A toy's battery box needs a door over three AA cells. Datum: middle of the box's underside, x along the box, z up into it. 20,000 a year.

- The opening runs from x -38.45 to 22.2 and y ±23.45. Nothing may stand below z 0.
- At x 22.2 a fixed cover begins, its inner face at z 1.55. Behind it, a partition at x 24.2 to 25.5 has slots 4 wide at y ±7.7.
- Cells up to 14.5 in diameter lie along x, at y 0 and ±15.4, z 9.
- An M2 thread sits in a boss at (-34.6, 0), its face at z 3.6. The screw's head is 3.8 across and 1.7 high; its 1.5 waist is 2.4 long and takes a 0.4 clip. The boss has a recess for the clip.
- The door opens only with a tool, and the screw stays in it.
- In a drop, three 23 g cells land on it.

One screw has to hold a door 60 mm long, so the other end hooks in. Two tongues, 3.6 wide and 1.5 thick, reach 2.8 mm over the fixed cover and into the partition's slots. Undone, the door tilts up at the screw and draws out.

It is moulded in ABS, which takes drops well, as a 1.5 mm plate with 0.2 mm of play to the walls. Two ribs, 2.4 high, run lengthwise at y ±7.7. There the round cells leave room, so the ribs stiffen the plate against falling cells without raising the box. Each ends at a tongue and carries its load. Two cross ribs stiffen the corners beside the screw.

The head sits in a 4.6 mm recess and bears at z 2.1, so it stays about 0.4 mm inside the face. The floor under it is 1.5 mm thick. With the 0.4 clip that fits within the 2.4 mm waist, and the screw is captive.

The model, in CadQuery:

```python
"""Battery lid. The door over the cells. Undone, it tilts up at its captive screw, and its two tongues draw out over the fixed cover."""

import math
import cadquery as cq

PLAY = 0.05  # each outer face of the box lies this far inside its nominal size
DRAFT = 0.6  # degrees
WALL, RIB, CORNER = 1.5, 1.2, 1
FIT = 0.1  # each side of a part that only lies in its seat
FLOOR = PLAY + WALL
SCREW_CLEAR = 2.4
SCREW_SINK = 4.6
SCREW_CUP = 7
BOX_LONG = 80
BOX_WIDE = 50
LID_SCREW = (-34.6, 0)
LID_SCREW_Z = 2.1
LID_SEAM, TONGUE, LID_RIB = 22.2, (3.6, 2.8), 2.4  # where lid and fixed cover meet; the tongues' width and reach; height of the ribs
AA_PITCH = 15.4
AA_GAPS = (-AA_PITCH / 2, AA_PITCH / 2)


def about(middle, size):
    return middle - size / 2, middle + size / 2


def inside(span, wall):
    return span[0] + wall, span[1] - wall


def pad(x, y, z, draft=DRAFT):
    """A block between the spans x and y: full size at z[0], and drafted toward z[1]."""
    return (
        cq.Workplane("XY", origin=(sum(x) / 2, sum(y) / 2, z[0]))
        .rect(abs(x[1] - x[0]), abs(y[1] - y[0]))
        .extrude(z[1] - z[0], taper=draft)
    )


def post(point, d, z):
    """A round post: d across at z[0], and drafted toward z[1]."""
    high = z[1] - z[0]
    top_radius = d / 2 - high * math.tan(math.radians(DRAFT))
    return cq.Workplane(obj=cq.Solid.makeCone(d / 2, top_radius, high, cq.Vector(*point, z[0])))


def lid_span(size):
    return inside(about(0, size), FLOOR + 2 * FIT)


x, top = (lid_span(BOX_LONG)[0], LID_SEAM - 2 * FIT), FLOOR + LID_RIB
door = pad(x, lid_span(BOX_WIDE), (PLAY, FLOOR), draft=0).edges("|Z").fillet(CORNER)

for gap in AA_GAPS:  # a rib between the cells ends in each tongue
    door = (
        door.union(pad((LID_SCREW[0], x[1] - WALL), about(gap, RIB), (FLOOR, top)))
        .union(pad((x[1] - 2 * WALL, x[1]), about(gap, TONGUE[0]), (FLOOR, FLOOR + FIT + WALL), draft=0))
        .union(pad((x[1], LID_SEAM + TONGUE[1]), about(gap, TONGUE[0]), (FLOOR + FIT, FLOOR + FIT + WALL), draft=0))
    )

for s in (1, -1):  # these stiffen the corners beside the screw
    door = door.union(
        pad(
            about(LID_SCREW[0], RIB),
            (s * (SCREW_CUP - RIB) / 2, s * (lid_span(BOX_WIDE)[1] - CORNER)),
            (FLOOR, LID_SCREW_Z + WALL - 2 * FIT),
        )
    )

# a hollow tower for the screw, whose head bears at the height LID_SCREW_Z
bore = cq.Workplane("XY", origin=(*LID_SCREW, LID_SCREW_Z)).circle(SCREW_CLEAR / 2).extrude(WALL)
door = (
    door.union(post(LID_SCREW, SCREW_CUP, (FLOOR, LID_SCREW_Z + WALL)))
    .cut(post(LID_SCREW, SCREW_SINK, (PLAY, LID_SCREW_Z)))
    .cut(bore)
)

result = door
```
